A crane-hung lifter has a girder of two parallel rails. This piece is one rail of its middle section; four sprung legs hang under it. Heights are from the rail's underside, lengths from its outboard end.

- Flanges close both ends, 3,560 mm apart and square to the rail.
- Legs stand at 230, 1,130, 2,030 and 2,930 mm, 75 mm from the inner face. Each has a spring and cap of 54 mm diameter, pushed up into the rail from below. At full stroke its top reaches 329 mm.
- Four cross tubes, 100 mm wide, meet the inner face between heights 134 and 334 mm, at 480, 1,340, 2,300 and 3,160 mm.
- Equipment stands across the top.
- Bending: 10 kN m. Each leg pulls down with up to 3.8 kN.
- Indoor factory use; four a year.

The rail has to house the legs' springs as well as carry them, so a closed box suits it. I take stock S355 hollow section, 350 × 150 × 8 mm, sawn square at both ends.

Its top wall starts 342 mm above the underside, which leaves 13 mm over the highest leg. A 300 mm box would be too low. The 150 mm width puts the legs on its centre line, so they do not twist it.

Four 65 mm holes go through the lower wall only, 5.5 mm clear all round the 54 mm springs. At such a hole the bending gives about 19 MPa, so strength is no issue. The corners have a 16 mm radius, and the cross tubes, ending at 334 mm, meet the flat of the side. Everything else is welded on, so the piece needs only a saw and a drill.

The model, in FreeCAD:

```python
"""Middle rail right, of a lifter for an airliner wing.

y runs from its outboard end, x and z from the middle of its section: the underside is z = -175, the inner face x = -75.
"""

import FreeCAD as App
import Part
from FreeCAD import Vector

RAIL_W, RAIL_H, RAIL_T, RAIL_R = 150, 350, 8, 16  # wall
MID_L = 3560
PAIRS = 4  # of legs in a section
FIRST_LEG, PITCH = 230, 900
STEM_HOLE = 65


def legs_y():
    """Where the legs stand along the rail."""
    return [FIRST_LEG + k * PITCH for k in range(PAIRS)]


def rounded_bar(w, h, r):
    """A bar along the rail, with its long edges rounded."""
    bar = Part.makeBox(w, MID_L, h, Vector(-w / 2, 0, -h / 2))
    return bar.makeFillet(r, [e for e in bar.Edges if e.BoundBox.YLength > MID_L / 2])


def box_section(w, h, t, r):
    return rounded_bar(w, h, r).cut(rounded_bar(w - 2 * t, h - 2 * t, r - t))


tube = box_section(RAIL_W, RAIL_H, RAIL_T, RAIL_R)
stem_holes = [Part.makeCylinder(STEM_HOLE / 2, 2 * RAIL_T, Vector(0, y, -RAIL_H / 2)) for y in legs_y()]
result = tube.cut(stem_holes)
Part.show(result)
```
